Closes the left side of a print head whose main shell locates the parts.

- Datum: midway between the two guide rods, on the head's middle plane; x right, y rear, z up.
- Shell: joint plane at x −10, with 2.4 mm pilot holes at (y, z) = (−32.5, 7.5), (0.5, 40), (24, 12.5). The shell keeps the front wall.
- Heat sink on the axis x 0, y −15: fins from z 1.3 to 27.3, whose warm air must get out on this side. Its neck, 12 across, z 34.3 to 40.3, must be held against the shell without play.
- Heater and sensor leads rise from below, near y −25, to the head's top.
- Bushings, 15 × 24, at y ±40, z 0, are already located by the shell.
- A home switch presses the outside at y −24, z 4.
- Heater block, 205 °C, top at z −0.9. It spans x −15.5 to 8, y −23 to −7, and its foot is at z −12.9.
- Fans, 30 × 30 × 10, in the head's front and rear. The front one cools the fins. The rear one's air passes the probe, 12 across at y 11, and goes down behind the heater block to a spout at the nozzle. The cover closes the left side of both ways, except where the fins' warm air gets out.
- Belt, 6 wide at y 24, and its clamp, y 14 to 28.5, under the head with their tops at z 7.7. The clamp reaches x −10.5.
- Free room out to x −19. 6,000 a year.

The shell fixes the positions, so the cover must never fight it. It has 15.4 mm of room round the 15 mm bushings and 0.2 play along the front wall.

The one place where it pushes is the sink's neck. A tongue reaches in to x −4 and closes the mount, and an M3 × 8 screw through it presses the neck into the shell.

A window 16 wide and 26 high beside the fins lets the warm air out. Next to it a channel 7 wide and 5.2 deep takes the leads up. The 1.8 mm skin left outside the channel is where the home switch presses. The floor under the fins is open on this side, so some of their air also falls on the heater block and draws heat from it.

The outer face is at x −17, and three M3 screws hold the cover on. Its underside lies 2.9 mm above the heater block, and the front wall of its air duct hangs 3.7 mm behind the block, so it is ABS. That softens near 100 °C, and the wall relies on moving air to stay cooler. Before release, measure the wall with the block at 205 °C and the rear fan off; if it passes 90 °C, or if the heater cannot hold 205 °C with both fans on, the block needs a silicone sleeve. The cover is printed on its outer face.

The part in build123d (millimetres):

```python
"""Head cover."""

from math import pi
from build123d import *

ROD_WAY_D = 10
PRESS = 0.06
BUSH_D = 15
BUSH_L = 24
M3_PILOT = 2.4
M3_CLEAR = 3.4
M3_SINK = 6.2
CASE_SCREW_L = 8
CLAMP_GAP = 1
BELT_PITCH = 2
BELT_BACK = 0.63
BELT_CORD = 0.254
PULLEY_TEETH = 20
PITCH_R = PULLEY_TEETH * BELT_PITCH / (2 * pi)
PULLEY_R = PITCH_R - BELT_CORD
FAN_W = 30
FAN_T = 10
FAN_ROOM = 0.2
CLAMP_HEEL = 10
CLAMP_TOE = 4.5
X_ROD_Y = 40
BELT_Y = 24
X_MOTOR_Z = 1
HEAD_W = 34
HEAD_SPLIT = -10
HEAD_SKIN = 1.8
HEAD_FRONT, HEAD_REAR, HEAD_TOP, HEAD_LOW = ((-51, -3), (-41, 46)), ((50.5, -2), (33, 57)), 46, -9
X_BELT_TOP = X_MOTOR_Z + PULLEY_R + BELT_BACK
HEAD_UNDER = [(46, HEAD_LOW), (34, HEAD_LOW), (30, -4), (30, X_BELT_TOP), (6, X_BELT_TOP), (5, -11), (-3.3, -11),
              (-3.3, 2), (-30.6, 2), (-30.6, -3), (-34, HEAD_LOW), (-46, HEAD_LOW)]
CREST, CREST_X, CREST_EDGE, CREST_TOE, CREST_BLUNT = ((19, 56), (33, 63)), 2, (50, 55), 4, 1.5  # the crest ends in a small flat
LOOM_X, LOOM_D, LOOM_Z = -4.5, 7, 53  # the channel grips the cable wrap
FRONT_FAN_Z, REAR_FAN_Z, GRILLE_R, ROD_SLOT = 29, 31, 14.5, 9
NOZZLE_Y = -15
SINK_TOP = 44
SINK_ROOM_Y, SINK_ROOM_X, SINK_FLOOR, WIRE_WAY_Y = (-28, -3.3), (-11.7, 12.5), 3.6, (-28, -21)
FAN_WAY_D, FAN_WAY_L, FAN_WAY_FOOT, EXHAUST_Y, EXHAUST_TOP = 28, 4, (-33, 13), -19.4, 28
PLENUM = [(19.8, 40), (26, 40), (33, 17), (19.8, 17)]
DUCT_Y, DUCT_Z, DUCT_WEB = (3.6, 20), (19, 30), 8  # a way on each side of the probe
DUCT_LEG = [(-1.7, 24), (-1.7, -10), (3.6, -10), (3.6, 30)]
SPOUT = [(-3.3, -11), (-3.3, -16.4), (-2.5, -16.4), (2.2, -14.2), (5, -11)]
SPOUT_WAY = [(-1.7, -10), (-1.7, -11), (-3.3, -11.8), (-3.3, -15.2), (1.4, -13), (3.6, -10)]
COVER_SCREWS, COVER_SINK = ((-32.5, 7.5), (0.5, 40), (24, 12.5)), 1.5
SINK_D = 22
SINK_L = 42.7
COLLAR_D, NECK_D, NECK_Z, COLLAR_Z = 16, 12, (33, 39), 30  # groove mount
SINK_Z = SINK_TOP - SINK_L
CUT = Mode.SUBTRACT


def across(axis, at):
    return {"x": Plane.YZ.offset(at), "y": Plane.XZ.offset(-at), "z": Plane.XY.offset(at)}[axis]


def prism(axis, outline, start, end, mode=Mode.ADD, radius=0):
    """An outline in the other two coordinates, extruded along the axis from start to end."""
    with BuildSketch(across(axis, start)) as profile:
        with BuildLine():
            Polyline(*outline, close=True)
        make_face()
        if radius:
            fillet(profile.vertices(), radius)
    extrude(profile.sketch, amount=end - start, dir=[float(axis == a) for a in "xyz"], mode=mode)


def block(x, y, z, mode=Mode.ADD):
    """A box between two values of each coordinate."""
    with Locations([tuple(sum(span) / 2 for span in (x, y, z))]):
        Box(*(abs(span[1] - span[0]) for span in (x, y, z)), mode=mode)


def barrel(axis, at, d, start, end, mode=Mode.ADD, lead_in=0):
    """A cylinder along the axis through the point at; a hole's mouth, at start, may have a lead-in."""
    origin = list(at)
    origin.insert("xyz".index(axis), start)
    way = [float(axis == a) * (1 if end > start else -1) for a in "xyz"]
    base = (Align.CENTER, Align.CENTER, Align.MIN)
    with Locations(Plane(origin=origin, z_dir=way)):
        Cylinder(d / 2, abs(end - start), align=base, mode=mode)
        if lead_in:
            Cone(d / 2 + lead_in, d / 2, lead_in, align=base, mode=mode)


def bore(axis, at, d, start, end, lead_in=0):
    barrel(axis, at, d, start, end, CUT, lead_in)


def facet(a, b, c, keep=Keep.BOTTOM):
    """Cuts along the plane through three points, and keeps what lies below (or above) it."""
    normal = (Vector(b) - Vector(a)).cross(Vector(c) - Vector(a))
    split(bisect_by=Plane(origin=a, z_dir=normal if normal.Z > 0 else -normal), keep=keep)


def about(middle, size):
    return middle - size / 2, middle + size / 2


def both_sides(half):
    """An outline from its half, mirrored in the first coordinate."""
    return half + [(-u, v) for u, v in reversed(half)]


def fan_plane(face, z, way):
    """The plane of the head's slanted front or rear face at a fan's axis; its z points outward."""
    (y0, z0), (y1, z1) = face
    return Plane(origin=(0, y0 + (y1 - y0) * (z - z0) / (z1 - z0), z), x_dir=(1, 0, 0), z_dir=(0, way * (z1 - z0), -way * (y1 - y0)))


FAN_PLANES = [fan_plane(HEAD_FRONT, FRONT_FAN_Z, -1), fan_plane(HEAD_REAR, REAR_FAN_Z, 1)]
HEAD_SIDES = about(0, HEAD_W)
HEAD_INSIDE = about(0, FAN_W + 2 * FAN_ROOM)
NECK = about(SINK_Z + sum(NECK_Z) / 2, NECK_Z[1] - NECK_Z[0] - 0.2)  # the land that stands in the sink's groove
SPOUT_Y = SPOUT[0][0], SPOUT[-1][0]
NECK_SCREW = (NOZZLE_Y, sum(NECK) / 2)


def head_body():
    """The whole head with what runs through both of its halves."""
    (y0, z0), (y1, z1) = CREST
    rear_y = HEAD_REAR[0][0] + (HEAD_REAR[1][0] - HEAD_REAR[0][0]) * (HEAD_TOP - HEAD_REAR[0][1]) / (HEAD_REAR[1][1] - HEAD_REAR[0][1])
    left, right = HEAD_SIDES
    prism("x", [(CREST_TOE, HEAD_TOP), (CREST_TOE, z0), (y0, z0), (y1, z1), HEAD_REAR[1], (rear_y, HEAD_TOP)], left, right)
    prism("z", [(left, CREST_TOE), (right, CREST_TOE), (CREST_X, y0), (left, y0)], HEAD_TOP, z1, CUT)
    facet((CREST_X, y0, z0), (CREST_X, y1, z1), (left, y1, CREST_EDGE[0]))
    facet((right, CREST_TOE, HEAD_TOP), (CREST_X, y1, z1 - 1), (right, y1, CREST_EDGE[1]))
    split(bisect_by=Plane.XY.offset(z1 - CREST_BLUNT), keep=Keep.BOTTOM)
    prism("x", [*HEAD_FRONT, (rear_y, HEAD_TOP), HEAD_REAR[0], *HEAD_UNDER], *HEAD_SIDES)
    bore("y", (LOOM_X, LOOM_Z), LOOM_D, y0, HEAD_REAR[0][0])
    block(about(LOOM_X, LOOM_D - 2), (y0, HEAD_REAR[0][0]), (LOOM_Z, z1), CUT)
    for plane in FAN_PLANES:  # 30 mm fans behind hexagonal openings
        with Locations(plane.offset(-HEAD_SKIN - FAN_T / 2 - FAN_ROOM)):
            Box(FAN_W + 2 * FAN_ROOM, FAN_W + 2 * FAN_ROOM, FAN_T + 2 * FAN_ROOM, mode=CUT)
        with BuildSketch(plane) as opening:
            RegularPolygon(GRILLE_R, 6, rotation=90)
        extrude(opening.sketch, amount=-HEAD_SKIN - 1, mode=CUT)
    # The slit rear seat grips its bushing and the front one lets it float; the rods leave downward once the bushings are slid out
    for y, d in ((-X_ROD_Y, BUSH_D + 0.1), (X_ROD_Y, BUSH_D - PRESS)):
        bore("x", (y, 0), d, *about(0, BUSH_L + 0.4))
        bore("x", (y, 0), ROD_WAY_D, *HEAD_SIDES)
        block(HEAD_SIDES, about(y, ROD_SLOT), (HEAD_LOW, 0), CUT)
    # The front fan's whole ring blows into the heat sink's room, whose floor closes round the lowest fin on the right and is open on the left; the air leaves through the cover
    with Locations(FAN_PLANES[0].offset(-HEAD_SKIN - FAN_T - 2 * FAN_ROOM)):
        Cylinder(FAN_WAY_D / 2, FAN_WAY_L, align=(Align.CENTER, Align.CENTER, Align.MAX), mode=CUT)
    block(SINK_ROOM_X, (FAN_WAY_FOOT[0], SINK_ROOM_Y[0]), (FAN_WAY_FOOT[1], SINK_Z + COLLAR_Z), CUT)
    block(SINK_ROOM_X, SINK_ROOM_Y, (SINK_FLOOR, SINK_Z + COLLAR_Z), CUT)
    block((SINK_ROOM_X[0], 0), SINK_ROOM_Y, (0, SINK_FLOOR), CUT)
    bore("z", (0, NOZZLE_Y), SINK_D + 1.2, 0, SINK_FLOOR)
    block((left, 0), (EXHAUST_Y, SINK_ROOM_Y[1]), (0, EXHAUST_TOP), CUT)
    # The rear fan blows past both sides of the probe and down to the spout
    prism("x", PLENUM, *HEAD_INSIDE, CUT)
    for side in (-1, 1):
        block((side * DUCT_WEB, side * HEAD_INSIDE[1]), DUCT_Y, DUCT_Z, CUT)
    prism("x", DUCT_LEG, *HEAD_INSIDE, CUT)
    for outline, half, mode in ((SPOUT, right, Mode.ADD), (SPOUT_WAY, HEAD_INSIDE[1], CUT)):
        top, low = outline[0][1], min(z for _, z in outline)
        with BuildPart(mode=Mode.PRIVATE) as spout:
            prism("x", outline, -half, half)
            prism("y", both_sides([(half, top), (half - top + low, low)]), *SPOUT_Y, Mode.INTERSECT)
        add(spout.part, mode=mode)
    # Groove mount of the heat sink
    for d, span in ((COLLAR_D, (SINK_Z + COLLAR_Z, NECK[0])), (NECK_D, NECK), (COLLAR_D, (NECK[1], HEAD_TOP))):
        bore("z", (0, NOZZLE_Y), d + 0.2, *span)
    # Ways for the leads of heater, thermistor and fans
    block((HEAD_INSIDE[0], HEAD_SPLIT), WIRE_WAY_Y, (0, HEAD_TOP), CUT)
    block((HEAD_INSIDE[0], HEAD_SPLIT), (-34, WIRE_WAY_Y[0]), (20, 39), CUT)
    block((HEAD_SPLIT - 3, HEAD_SPLIT), (y0, 25), (38, z1), CUT)


def cover_outline(play):
    """The side of the head that is the cover: all but the front wall, which the shell keeps to its full width."""
    (y0, z0), (y1, z1) = HEAD_FRONT
    shift, slope = HEAD_SKIN + FAN_ROOM + play, (y1 - y0) / (z1 - z0)
    return [(y0 + shift + slope * (z - z0), z) for z in (-20, 70)] + [(60, 70), (60, -20)]


with BuildPart() as cover:
    head_body()
    prism("x", cover_outline(0.2), HEAD_SIDES[0], HEAD_SPLIT, Mode.INTERSECT)
    block(HEAD_SIDES, (BELT_Y - CLAMP_HEEL - 0.5, BELT_Y + CLAMP_TOE + 0.5), (0, X_BELT_TOP + 0.4), CUT)  # clears the belt clamp
    block((HEAD_SPLIT - 3, HEAD_SPLIT), (CREST[0][0], HEAD_REAR[0][0]), (CREST_EDGE[0] + 1, CREST[1][1]), CUT)
    for y in (-X_ROD_Y, X_ROD_Y):  # the shell alone locates the bushings
        bore("x", (y, 0), BUSH_D + 0.4, *about(0, BUSH_L + 0.4))
    # A tongue closes the groove mount, and a screw through it presses the sink's neck into the shell
    block((HEAD_SPLIT, -4), about(NOZZLE_Y, NECK_D - 0.4), (NECK[0] + 0.1, HEAD_TOP))
    bore("z", (0, NOZZLE_Y), NECK_D + 0.4, NECK[0], HEAD_TOP)
    bore("z", (0, NOZZLE_Y), COLLAR_D + 0.4, NECK[1] - 0.1, HEAD_TOP)
    seat = -NECK_D / 2 - CASE_SCREW_L + CLAMP_GAP
    bore("x", NECK_SCREW, M3_PILOT, seat, 0)
    bore("x", NECK_SCREW, M3_SINK, seat, HEAD_SIDES[0])
    for at in COVER_SCREWS:
        bore("x", at, M3_CLEAR, HEAD_SIDES[0], HEAD_SPLIT)
        bore("x", at, M3_SINK, HEAD_SIDES[0], HEAD_SIDES[0] + COVER_SINK)

result = cover.part
```
